- Ties a robot's upright rear board to its chassis posts; one works at the bottom of the board and one at the top.
- Datum: middle of the edge that the board bears on; x across, y forward, mm.
- Two chassis posts clamp the part at (±33, 10.5) with M3 screws. The stack leaves 3 mm of height for it. The decks in that stack end within x ±46; above and below the part's ends there is free room.
- The board is 1.6 thick. M3 x 10 screws come through it at x ±56.5, square to the edge and at the middle of the 3 mm.
- Load: a hand pushing the board forward with 10 N at one end of this part.
- Students fit it with a screwdriver.
- Quantity: 4,000 a year.

The screws arrive edge-on in a part 3 mm high, and there is no room to tap a thread in that edge. I cut a bar from 3 mm cast acrylic by laser and give it two T-slots that hold ordinary M3 nuts.

Each slot is 3.3 mm wide and 9.5 deep. An M3 x 10 screw reaches 8.4 mm past the board, so it doesn't bottom. The nut's pocket, 5.8 x 2.7 mm, starts 3.5 mm from the edge, and that land takes the clamping force. Its sides keep the nut from turning, so only a screwdriver is needed. The nut's corners stand 1.7 mm out above and below the bar, where no deck reaches.

The bar is 128 mm long, which leaves 4.6 mm of material outside each pocket, and 15 mm deep. A 10 N push on the bar's end bends it most behind the slot, where 5.5 mm of depth is left: 10 x 9.2 = 92 N mm, or 6 MPa. The two front corners are chamfered 2 mm.

The model, in build123d:

```python
"""Bracer. Its edge at y = 0 takes the rear board; two T-slots hold M3 nuts.

Here y points rearward, against the brief's y: the bar lies at y = -15 to 0 and the posts at y = -10.5.
"""

from build123d import *

SHEET = 3
M3_HOLE = 3.4
PLAY = 0.3
REAR_POST = (33, 100)
REAR_Y = 110.5
BRACER_L, BRACER_W, BRACER_SCREW_X, BRACER_NUT = 128, 15, 56.5, 3.5


def both(x, *rest):
    """A point and its twin on the other side."""
    return [(-x, *rest), (x, *rest)]


with BuildPart() as bracer:
    with BuildSketch() as outline:
        Rectangle(BRACER_L, BRACER_W, align=(Align.CENTER, Align.MAX))
        chamfer(outline.vertices().group_by(Axis.Y)[0], 2)
        with Locations(*both(BRACER_SCREW_X, 0)):
            Rectangle(3 + PLAY, 9.5, align=(Align.CENTER, Align.MAX), mode=Mode.SUBTRACT)
        with Locations(*both(BRACER_SCREW_X, -BRACER_NUT)):
            Rectangle(5.5 + PLAY, 2.4 + PLAY, align=(Align.CENTER, Align.MAX), mode=Mode.SUBTRACT)
    extrude(amount=SHEET)
    with Locations(*both(REAR_POST[0], REAR_POST[1] - REAR_Y)):
        Hole(M3_HOLE / 2)

result = bracer.part
```
